This piece joins a microscope objective to its nosepiece and carries everything else. Heights are from the shoulder that seats on the nosepiece.

- Nosepiece: W26 x 0.706 thread, 55° flanks, 5 mm deep; six turns at most, 500 N mm seating torque.
- A hollow light beam passes through, by windows in the lens barrel that reach out to 22.4 mm diameter; stray reflections spoil the image.
- Lens barrel, from below: pilot 23.49 mm (h6), play 0.010 to 0.036 mm. Its M26 x 0.5 flange, 3.5 mm long, clamps a spacer (25.4 outside, 23.8 inside, 0.4 to 1.2 thick) against a face 1.5 mm below the shoulder, held within 0.02.
- Outer sleeve, from below: M29 x 0.5 female thread from 8.8 to 5.2 mm below, stopping on a rib of 26.5 mm bore at 10 mm below. Above the thread its bore is 29.2 mm, up to 0.9 mm below the shoulder.
- 3,000 a year.

Three threads, a close bore and two related faces on one axis call for turning, here from brass tube.

The bore is 23.5 mm H6, so it passes the beam and centres the barrel. The shoulder, this bore and the spacer's seat should be cut in one chucking, since they set the lenses' position.

The mounting thread projects 4.5 mm, with a plain lead at its end. Its 3.6 mm of travel takes 5.1 turns. A relief of 24.9 mm lets the shoulder seat fully and leaves a 0.7 mm wall; at 500 N mm the shear there is 500 / (2π × 12.1² × 0.7) = 0.8 MPa.

Below the shoulder a 29.1 mm flange fits inside the sleeve's 29.2 mm bore. The skirt ends 10 mm down, as the sleeve's stop, with M29 outside and M26 inside. Both threads have reliefs. The bore is blackened against stray light.

CAD program (build123d, mm):

```python
"""Body."""

from build123d import *

DEBURR = 0.1  # on the bare edges that fingers meet
LEAD_IN = 0.3  # chamfer at the start of the M29 thread
RELIEF_W, UNDERCUT = 1.2, 0.8  # thread reliefs, and how far they lie under an outside thread's diameter
CLEAR = 0.2  # reliefs and clearance bores, on the diameter
MOUNT_D = 25.9
MOUNT_L = 4.5
MOUNT_RELIEF_D, MOUNT_RELIEF_W = 24.9, 1.4
MOUNT_LEAD = MOUNT_L - 0.4  # the thread begins behind a plain lead, as small as the relief
MOUNT_CREST = MOUNT_LEAD - (MOUNT_D - MOUNT_RELIEF_D) / 2
SHOULDER_D, FLANGE_D = 28.2, 29.1
CHANNEL_D = 23.5  # darkfield channel; it also centres the barrel
BARREL_SEAT, FLANGE_END, BODY_END = -1.5, -4, -10
SLEEVE_THREAD_D, SLEEVE_THREAD_TOP = 29, FLANGE_END - RELIEF_W  # M29 x 0.5
COLLAR_D = 26


def half_section(outside, inside):
    """The sketch of a turned piece: both contours as (diameter, height), from the front to the rear."""
    with BuildSketch(Plane.XZ) as section:
        Polygon(*[(d / 2, z) for d, z in outside + inside[::-1]], align=None)
    return section.sketch


neck_d, relief = SLEEVE_THREAD_D - UNDERCUT, BARREL_SEAT - RELIEF_W
outside = [
    (SLEEVE_THREAD_D - 2 * LEAD_IN, BODY_END), (SLEEVE_THREAD_D, BODY_END + LEAD_IN), (SLEEVE_THREAD_D, SLEEVE_THREAD_TOP),
    (neck_d, SLEEVE_THREAD_TOP), (neck_d, FLANGE_END),
    (FLANGE_D, FLANGE_END), (FLANGE_D, (SHOULDER_D - FLANGE_D) / 2), (SHOULDER_D, 0),
    (MOUNT_RELIEF_D, 0), (MOUNT_RELIEF_D, MOUNT_RELIEF_W),
    (MOUNT_D, MOUNT_RELIEF_W), (MOUNT_D, MOUNT_CREST), (MOUNT_RELIEF_D, MOUNT_LEAD), (MOUNT_RELIEF_D, MOUNT_L)]
inside = [
    (COLLAR_D, BODY_END), (COLLAR_D, relief), (COLLAR_D + CLEAR, relief), (COLLAR_D + CLEAR, BARREL_SEAT),
    (CHANNEL_D + 2 * DEBURR, BARREL_SEAT), (CHANNEL_D, BARREL_SEAT + DEBURR),
    (CHANNEL_D, MOUNT_L - DEBURR), (CHANNEL_D + 2 * DEBURR, MOUNT_L)]
with BuildPart() as body:
    revolve(half_section(outside, inside))

result = body.part
```
